In the wheel gearbox of a cleaning robot, this double gear turns on a fixed 2 mm steel pin and passes on up to 0.07 N m at about 740 rpm, in grease, inside a closed case. Taking the motor's mounting face as datum, a nylon pinion of module 0.6 with 19 unshifted teeth drives it between 7.5 and 12 mm, at 18 mm centre distance; it drives a nylon wheel of module 0.8 with 36 teeth, shifted by −0.4, between 2.5 and 7 mm, at 20.4 mm; pressure angles are 20 degrees. Bosses on the case and its cover leave 2.35 to 12.15 mm along the pin, and a 12-tooth pinion of 5.8 mm tip radius turns beside the larger toothing, also 20.4 mm away. The yearly need is 200,000.

The centre distances settle the teeth: 2 × 18 / 0.6 − 19 = 41 on the wheel, and 2 × 20.4 / 0.8 − 36 = 15 on the pinion. The pinion is shifted by +0.4 to match its mate and avoid weak roots. The wheel's tip radius is 12.9, which passes the neighbouring pinion by 1.7 mm.

Both partners are nylon, so this gear is acetal, a pair that wears less than like on like. At 200,000 a year it is moulded in one piece, teeth included. The pinion sees 0.07 / 0.006 = 12 N, roughly 10 MPa at the tooth root, so plastic has ample reserve.

The wheel is cored 1.3 mm deep from both faces to a 1.9 mm web, so that the rim doesn't sink or cool out of round. The bore tapers from 2.3 to 2.1 mm to release its core pin. The length of 9.5 leaves 0.3 mm of end play.

The part in CadQuery (millimetres):

```python
"""Second gear."""

from math import acos, cos, pi, radians, sin, tan
import cadquery as cq

WHEEL_TRAIN = ((0.5, 12, 36), (0.6, 19, 41), (0.8, 15, 36), (0.8, 12, 42))  # 54.4:1
PRESSURE_ANGLE, PINION_SHIFT, BACKLASH = 20, 0.4, 0.08  # backlash: off each tooth
LAYERS = ((2.5, 7), (7.5, 12))
GEAR_PIN_D = 2


def tip_radius(module, count, shift):
    """A shifted pinion is topped, to keep a land on its teeth."""
    return module * (count / 2 + 1 + min(shift, 0.5 * shift))


def teeth(module, count, shift, z0, z1):
    """An involute gear; a tooth points along x."""
    angle, pitch = radians(PRESSURE_ANGLE), module * count / 2
    base, root, tip = pitch * cos(angle), pitch - module * (1.25 - shift), tip_radius(module, count, shift)
    middle = 0.55 * base + 0.45 * tip

    def involute(a):
        return tan(a) - a

    def half(r):
        return (
            (pi / 2 + 2 * shift * tan(angle)) / count
            - BACKLASH / (2 * pitch)
            + involute(angle)
            - involute(acos(base / max(r, base)))
        )

    def at(r, s, n):
        a = 2 * pi * n / count + s * half(r)
        return r * cos(a), r * sin(a)

    outline = cq.Workplane("XY", origin=(0, 0, z0)).moveTo(*at(root, -1, 0))
    for k in range(count):
        if k > 0:
            outline = outline.lineTo(*at(root, -1, k))
        outline = (
            outline.lineTo(*at(base, -1, k))
            .threePointArc(at(middle, -1, k), at(tip, -1, k))
            .lineTo(*at(tip, 1, k))
            .threePointArc(at(middle, 1, k), at(base, 1, k))
            .lineTo(*at(root, 1, k))
        )
    return outline.close().extrude(z1 - z0)


k = 1
module, _, count = WHEEL_TRAIN[k]
pinion_module, pinion_count, _ = WHEEL_TRAIN[k + 1]
(a0, a1), (b0, b1) = LAYERS

# Both faces of the wheel are cored out to a web
hub = 2 * tip_radius(pinion_module, pinion_count, PINION_SHIFT) + 0.6
rim = module * (count - 3.5) - 3
wheel = teeth(module, count, 0, b0, b1)
for z in (b0, b1 - 1.3):
    wheel = wheel.cut(cq.Workplane("XY", origin=(0, 0, z)).circle(rim / 2).circle(hub / 2).extrude(1.3))

pinion = teeth(pinion_module, pinion_count, PINION_SHIFT, a0, b0)

# A drafted bore, narrowest at the top
bore_r = (GEAR_PIN_D + 0.1) / 2
bore = cq.Solid.makeCone(bore_r + (b1 - a0) * tan(radians(0.55)), bore_r, b1 - a0, cq.Vector(0, 0, a0))

result = wheel.union(pinion).cut(cq.Workplane(obj=bore))
```
